Forty times a year we need a cover for the long flank of a low indoor vehicle, to keep feet and dirt away from batteries and wheels. The frame offers flat faces 748 mm from the vehicle's centre line with M5 threads at 400 and 1220 mm either side of the middle, at heights of 165 and 400 mm above the floor. Being welded, the frame scatters these by up to 1 mm along the vehicle. Rounded end covers begin 1247 mm from the middle, and their outside lies 750 mm from the centre line; the flank should look flush with them. The deck's top is at 470 mm, and 35 mm must stay free above the floor. The cover comes off for service.

A flat sheet is enough, because the frame holds it at eight points. I use 2 mm DC01, laser-cut and powder coated. That thickness on the 748 mm faces brings its outside to 750, flush with the end covers.

It is 2490 mm long, which leaves a 2 mm gap at each end, and runs from 40 mm above the floor up to the deck's top at 470. It weighs about 17 kg, so two people can lift it off. The eight holes are slots, 7.5 mm long and 5.5 high. An M5 screw can sit 1.25 mm off centre lengthwise, which takes up the frame's scatter, while the height stays fixed so that the top edge lines up. Even 1 mm off centre, button heads 9.5 mm wide just cover the slots. The corners are rounded 2 mm.

CAD program (CadQuery, mm):

```python
"""Side skirt."""

import cadquery as cq

CLEAR = {3: 3.4, 4: 4.5, 5: 5.5, 6: 6.6, 8: 9, 10: 11, 12: 13.5, 16: 17.5, 20: 22}
SHEET = 2
DECK_Z = 470
HALF_W = 750
CLEARANCE = 40
SKIRT_HALF = 1245
SKIRT_SCREW_X = (400, 1220)
SKIRT_SCREW_Z = (400, 165)
SKIRT_SLOT = (7.5, CLEAR[5])  # under the screws' heads: they take up the frame's scatter along the skirt


def both(v):
    return -v, v


SKIRT_SCREWS = [(side * x, z) for side in both(1) for x in SKIRT_SCREW_X for z in SKIRT_SCREW_Z]

skirt = (
    cq.Workplane("XZ", origin=(0, -HALF_W, 0))
    .moveTo(0, (CLEARANCE + DECK_Z) / 2)
    .rect(2 * SKIRT_HALF, DECK_Z - CLEARANCE)
    .extrude(-SHEET)
    .edges("|Y")
    .fillet(2)
    .pushPoints(SKIRT_SCREWS)
    .slot2D(*SKIRT_SLOT)
    .cutBlind(-SHEET)
)

result = skirt
```
